Room air enters a robot through holes low in its rear cover and must reach a filter that sits higher up, without touching the electronics around it. This part forms the floor, back and top of that passage. Datum: deck surface on the middle plane, at the passage's front; y to the rear, z up, in mm.
- Front plate, welded on: 184 wide, 234 high, with a 154 square opening centred at z = 142.
- Flat side plates, 1.9 thick, are welded in with outer faces at x = ±88.
- Cover: inner face at y = 42.8 on the middle plane, from where it slopes 1.5° forward to each side, to y = 40.5 at x = ±87; its holes fill 150 × 68, centred at z = 69.7.
- A foam ring, 174 × 92 outside, 154 × 72 inside and 12 thick when free, seals round those holes. It needs a flat landing 9.2 in front of the cover's middle.
- Deck threads: M5 at x = ±104, y = 15.
- Flow 20 m³/h, damp, with peroxide vapour.
- 120 a year.

Floor, back and top can be one strip with two bends, which leaves only the sides and front to weld. I take 1.9 mm 5052 sheet, laser-cut and bent, then welded and anodised. Nothing loads it but its own weight and the squeezed foam.

The back stands at y = 33.6 mm, which leaves the foam its 9.2 mm in the middle and 6.9 mm at its ends, where the cover slopes forward. Being 12 mm thick, it is squeezed by 23% to 43% and touches all round. It rises straight to 126 mm, so the whole ring has a flat landing. Its window is 154 × 72 mm and clears the field of air holes by 2 mm all round.

From there the top leans forward, 16.5° off the vertical, and meets the front plate at about 233 mm, above the filter's opening. Behind the window the passage is about 172 × 32 mm inside, so 20 m³/h moves at only 1 m/s.

Two ears in the floor reach past the sides to the deck's threads, with 5.5 mm holes. They end 3 mm before the rear bend begins, so they stay flat.

The model, in build123d:

```python
"""Intake duct. Its floor, rear wall and roof."""

import math
from build123d import *

HIGH = (Align.CENTER, Align.CENTER, Align.MAX)
UP = (0, 0, 1)
REAR = (0, 1, 0)
LEFT = (-1, 0, 0)
SIDES = (1, -1)
MEDIUM = 1.9
PLATE = 4.76
SLAB = 6.35
CLEAR = {3: 3.4, 4: 4.5, 5: 5.5, 6: 6.6, 8: 9}
GASKET_FITTED = 2


def sin(angle):
    return math.sin(math.radians(angle))


def tan(angle):
    return math.tan(math.radians(angle))


def cos(angle):
    return math.cos(math.radians(angle))


def pairs(*points):
    """Each point and its twin across the middle plane."""
    return [(s * x, *rest) for x, *rest in points for s in SIDES]


def facing(point, way):
    return Location(Plane(point, z_dir=way))


def level(points, z, way=UP):
    return [facing((x, y, z), way) for x, y in points]


def outline(points):
    """The face inside these corners; a third number rounds its corner."""
    corners, ends = [Vector(p[0], p[1]) for p in points], []
    for k, (p, c) in enumerate(zip(points, corners)):
        a, b = (corners[k - 1] - c).normalized(), (corners[(k + 1) % len(points)] - c).normalized()
        r, half = p[2] if len(p) > 2 else 0, a.get_angle(b) / 2
        back = r * cos(half) / sin(half)
        ends.append((c + a * back, c + (a + b).normalized() * (r / sin(half) - r) if r else c, c + b * back))
    edges = []
    for (a, middle, b), (following, _, _) in zip(ends, ends[1:] + ends[:1]):
        edges += [Edge.make_three_point_arc(a, middle, b)] if a != b else []
        edges += [Edge.make_line(b, following)] if b != following else []
    face = Face(Wire(edges))
    return face if face.normal_at().Z > 0 else -face


def box_outline(x0, x1, y0, y1, r=0):
    return outline([(x0, y0, r), (x1, y0, r), (x1, y1, r), (x0, y1, r)])


def prism(face, plane, low, high):
    return Solid.extrude(plane.offset(low) * face, plane.z_dir * (high - low))


def strip(path, t):
    """The section of a bent sheet that lies to the left of this path; the inside radius is its thickness."""
    p = [Vector(q) for q in path]
    left = [Vector(a.Y - b.Y, b.X - a.X).normalized() for a, b in zip(p, p[1:])]
    near, far = [path[0]], [tuple(p[0] + left[0] * t)[:2]]
    for q, a, b in zip(p[1:], left, left[1:]):
        inward = a.cross(b).Z > 0
        near.append((q.X, q.Y, 2 * t if inward else t))
        far.append((*tuple(q + (a + b) * t / (1 + a.dot(b)))[:2], t if inward else 2 * t))
    return outline(near + [path[-1], tuple(p[-1] + left[-1] * t)[:2]] + far[::-1])


def block(x0, x1, y0, y1, z0, z1, r=0, mode=Mode.ADD):
    extrude(Plane.XY.offset(z0) * box_outline(x0, x1, y0, y1, r), z1 - z0, UP, mode=mode)


def holes(d, places, depth):
    with Locations(*places):
        Cylinder(d / 2, depth, align=HIGH, mode=Mode.SUBTRACT)


WALL = 3  # of the formed covers
SLOT_TOP = 224
TAIL_Y = 346
INTAKE_Z = 300
LOWER_TOP = SLOT_TOP + SLAB  # the deck's upper face
AIR_L = 180
AIR = Plane((0, 130, LOWER_TOP + GASKET_FITTED))  # the filter's housing, on a gasket on the same deck
AIR_REAR = Plane(AIR.origin + (0, AIR_L / 2, 0), LEFT, REAR)
FILTER_SIZE = 170
GUIDE_DEPTH = 50.8
CUFF_L = 18
FILTER_SEAT = Plane(AIR_REAR.origin + (0, PLATE, 140), LEFT, REAR)
FILTER_FRAME = FILTER_SEAT.offset(GUIDE_DEPTH)
FILTER_OPEN = FILTER_SIZE - 16
DUCT = Plane((0, FILTER_FRAME.origin.Y + PLATE + CUFF_L + MEDIUM, LOWER_TOP))  # on the deck, behind its front plate
DUCT_W, DUCT_EAVE, DUCT_SLOPE, DUCT_WINDOW, DUCT_FEET = 184, 126, 16.5, 72, pairs((104, 15))
DUCT_GAP = 9.2
DUCT_DEPTH = TAIL_Y - WALL - DUCT_GAP - DUCT.origin.Y
DUCT_BACK = Plane((0, DUCT.origin.Y + DUCT_DEPTH, INTAKE_Z), LEFT, REAR)


def duct_window():
    return box_outline(-FILTER_OPEN / 2, FILTER_OPEN / 2, -DUCT_WINDOW / 2, DUCT_WINDOW / 2, 4)


(x, y), end = DUCT_FEET[0], MEDIUM * cos(DUCT_SLOPE)
path = [(0, 0), (DUCT_DEPTH, 0), (DUCT_DEPTH, DUCT_EAVE), (end, DUCT_EAVE + (DUCT_DEPTH - end) / tan(DUCT_SLOPE))]
with BuildPart() as duct:
    add(prism(strip(path, MEDIUM), Plane.YZ, -DUCT_W / 2, DUCT_W / 2))
    block(-x - 10, x + 10, y - 12, y + 12, 0, MEDIUM, 4)
    add(DUCT.to_local_coords(prism(duct_window(), DUCT_BACK, -MEDIUM, 0)), mode=Mode.SUBTRACT)
    holes(CLEAR[5], level(DUCT_FEET, MEDIUM), MEDIUM)

result = duct.part
```
